A suction pool cleaner needs a flexible skirt that seals its head to the pool floor and lets the head turn freely on it. Heights are from the floor. The skirt turns round an upright drum of 108 mm diameter. Below it lies a flange with its top at 10 mm, out to 68 mm radius; above it are two ledges with undersides at 15 mm, out to 62 mm radius. It goes on from below before the flange is fitted.

The pump draws 70 l/min at up to 0.3 bar, and some of that water must reach the underside from above. The skirt has to ride over lips 20 mm high in chlorinated water and sun, without scratching a liner. It must fit a carton 480 mm wide and a press with 700 mm between tie bars. We need 30,000 a year.

The skirt must bend easily and resist rubbing, so it is TPU of 80 Shore A, 3 mm thick, injection moulded in one piece. It must be a polyether grade with a UV stabiliser, as polyester TPU breaks down in water. At 430 mm across it suits both carton and press.

The bore is 108.6 mm, 0.3 mm a side on the drum. The hub's underside lies at 10.3 mm, and a bead 1.2 mm high on top brings it to 14.5 mm. Flange and ledges thus keep it with about 1 mm of play, and only the narrow bead rubs on the ledges.

From the hub the skirt slopes down to the floor at 175 mm radius. Beyond about 166 mm it is cut into 33 fingers, so that each bends alone. They curve up to 25 mm at their tips and meet a 20 mm lip from above. The valleys between them have 5 mm radii against tearing.

Fifty-five holes of 5 mm let water through to the underside. The mould forms them with pins.

CAD program (FreeCAD, mm):

```python
"""Disc."""

import math
import FreeCAD as App
import Part
from FreeCAD import Vector

foot_r = 54
disc_thick, disc_hub_z, disc_bead = 3, 10.3, (59.5, 63, 1.2)
disc_underside = [(68, disc_hub_z), (95, 8.8), (122, 6), (150, 2.4), (175, 0)]
finger_underside = [(185, 0), (201, 10.5), (215, 25.5)]
fingers = 33
finger_wide = (8.5, 6.5)
valley_r = 162
valley_round = 5
hole_sectors = 11
disc_holes = [(77, 0, 5), (113, 0, 5), (122, 0.5, 5), (143, -1 / 6, 5), (143, 1 / 6, 5)]  # radius, share of a sector, diameter
counterbore_d, counterbore_deep = 9, 1


def turned(point, angle):
    return App.Rotation(Vector(0, 0, 1), angle).multVec(point)


def rounded_polygon(corners):
    """A face in XY from (point, corner radius) pairs."""
    rounds = []
    for i, (p, r) in enumerate(corners):
        a = (corners[i - 1][0] - p).normalize()
        b = (corners[(i + 1) % len(corners)][0] - p).normalize()
        half = a.getAngle(b) / 2
        reach = r / math.tan(half)
        middle = p + (a + b).normalize() * (r / math.sin(half) - r)
        rounds.append((p + a * reach, middle, p + b * reach))
    edges = []
    for i, (start, middle, end) in enumerate(rounds):
        edges.append(Part.LineSegment(rounds[i - 1][2], start).toShape())
        if corners[i][1] > 0:
            edges.append(Part.Arc(start, middle, end).toShape())
    return Part.Face(Part.Wire(edges))


def disc_line(lift):
    """The disc's underside from its bore out past the finger tips, or with lift its top."""
    root, middle, tip = (Vector(r, 0, z) for r, z in finger_underside)
    finger = Part.Arc(root, middle, tip)
    circle = finger.toShape().Curve
    halfway = finger.value((finger.FirstParameter + finger.LastParameter) / 2)
    up = Vector(0, 0, lift)
    arc = [root + Vector(-lift / 4, 0, lift), *(p + (circle.Center - p) * (lift / circle.Radius) for p in (halfway, tip))]
    points = [Vector(r, 0, z) + up for r, z in disc_underside]
    sag = Part.BSplineCurve()
    sag.interpolate(Points=points, InitialTangent=Vector(1, 0, 0), FinalTangent=Vector(1, 0, 0))
    return [Part.LineSegment(Vector(foot_r + 0.3, 0, disc_hub_z) + up, points[0]), sag, Part.LineSegment(points[-1], arc[0]), Part.Arc(*arc)]


def disc_height(r):
    sag = disc_line(disc_thick)[1]
    return min(sag.discretize(Number=201), key=lambda p: abs(p.x - r)).z


def make_disc():
    under, top = disc_line(0), disc_line(disc_thick)
    root_r, tip_r = finger_underside[0][0] - 1, finger_underside[-1][0] - 0.3

    inner, outer, high = disc_bead
    top_z = disc_hub_z + disc_thick
    hub = Part.makePolygon([
        top[0].EndPoint,
        Vector(outer, 0, top_z),
        Vector(outer - 1, 0, top_z + high),
        Vector(inner + 1, 0, top_z + high),
        Vector(inner, 0, top_z),
        top[0].StartPoint,
        under[0].StartPoint,
    ])
    end = Part.LineSegment(*(line[-1].value(line[-1].LastParameter) for line in (under, top)))
    outline = [curve.toShape() for curve in [*under, end, *reversed(top[1:])]]
    profile = Part.Face(Part.Wire(outline + hub.Edges))
    disc = profile.revolve(Vector(0, 0, 0), Vector(0, 0, 1), 360)

    valley = turned(Vector(valley_r, 0, 0), 180 / fingers)
    tooth = [
        (Vector(root_r, -finger_wide[0] / 2, 0), 0),
        (Vector(tip_r, -finger_wide[1] / 2, 0), 2.5),
        (Vector(tip_r, finger_wide[1] / 2, 0), 2.5),
        (Vector(root_r, finger_wide[0] / 2, 0), 0),
        (valley, valley_round),
    ]
    star = rounded_polygon([(turned(p, 360 * (k + 0.5) / fingers), r) for k in range(fingers) for p, r in tooth])
    star.translate(Vector(0, 0, -1))
    disc = disc.common(star.extrude(Vector(0, 0, 40)))

    holes = []
    for r, share, d in disc_holes:
        for k in range(hole_sectors):
            angle = (k + share) * 360 / hole_sectors + 360 / fingers / 2
            holes.append(Part.makeCylinder(d / 2, 40, turned(Vector(r, 0, -1), angle)))
    disc = disc.cut(holes)

    r = disc_holes[0][0]
    floor = disc_height(r) - counterbore_deep
    counterbores = [
        Part.makeCylinder(counterbore_d / 2, 2 * counterbore_deep, turned(Vector(r, 0, floor), k * 360 / hole_sectors + 360 / fingers / 2))
        for k in range(hole_sectors)
    ]
    return disc.cut(counterbores)


result = make_disc()
Part.show(result)
```
